Where a robot's front axle beam meets the frame behind it, the joint tends to open along its underside. This part holds it shut. Two go on each robot, 600 a year.

Measured from the seam, on the centreline of a lengthwise stringer:
- the beam's slot runs across, 10 mm in front;
- the cross member's slot runs across, 10 mm behind;
- the stringer is 20 mm wide, starts 20 mm behind, and has its slot lengthwise on the centreline;
- all three undersides are flush.

The slots are 6.2 mm wide and 6.1 mm deep. Their M5 drop-in nuts reach 4.7 mm deep. The frame's stock screw is M5 × 10 with a 1.2 mm captive washer.

The pull across the seam is up to 700 N. Leads pass below, so nothing may hang more than 10 mm under the frame, screw heads included.

All the faces are flush, so a flat plate does the job: laser-cut 5052 sheet with no bends.

The thickness follows from the stock screw. Through 4 mm of plate and the 1.2 mm washer, an M5 × 10 reaches 4.8 mm into the slot. That fills the nut and stays clear of the floor at 6.1 mm.

Two screws go into the beam and two into the cross member, 15 mm either side of the centreline, and two into the stringer at 30 and 50 mm behind the seam. The plate is 50 mm wide over the seam and tapers to the stringer's 20 mm. Across the two holes in the beam's row, 700 N acts on (50 − 11) × 4 = 156 mm², under 5 MPa. The corners are rounded to 3 mm.

CAD program (CadQuery, mm):

```python
"""Tie plate. Ties the front beam to the cross member and a stringer from below; the origin is straight below the seam of beam and member, on the plate's lower face. The top, z = TIE_T, lies against the frame, and +y is to the rear."""

import cadquery as cq

SIDES = (1, -1)
CLEARANCE = {2: 2.4, 2.5: 2.9, 3: 3.4, 4: 4.5, 5: 5.5, 6: 6.6}
CELL = 20
TIE_W, TIE_T, TIE_R, TIE_SCREW_X = 50, 4, 3, 15
TIE_CROSS_SCREWS = [(side * TIE_SCREW_X, way * CELL / 2) for way in (-1, 1) for side in SIDES]
TIE_STRINGER_SCREWS = [(0, k * CELL) for k in (1.5, 2.5)]

flank = [(TIE_W / 2, -CELL), (TIE_W / 2, CELL), (CELL / 2, 3 * CELL)]

plate = (
    cq.Workplane("XY")
    .polyline(flank + [(-x, y) for x, y in reversed(flank)])
    .close()
    .extrude(TIE_T)
    .edges("|Z")
    .fillet(TIE_R)
    .faces(">Z")
    .workplane(origin=(0, 0, TIE_T))
    .pushPoints(TIE_CROSS_SCREWS + TIE_STRINGER_SCREWS)
    .hole(CLEARANCE[5])
)

result = plate
```
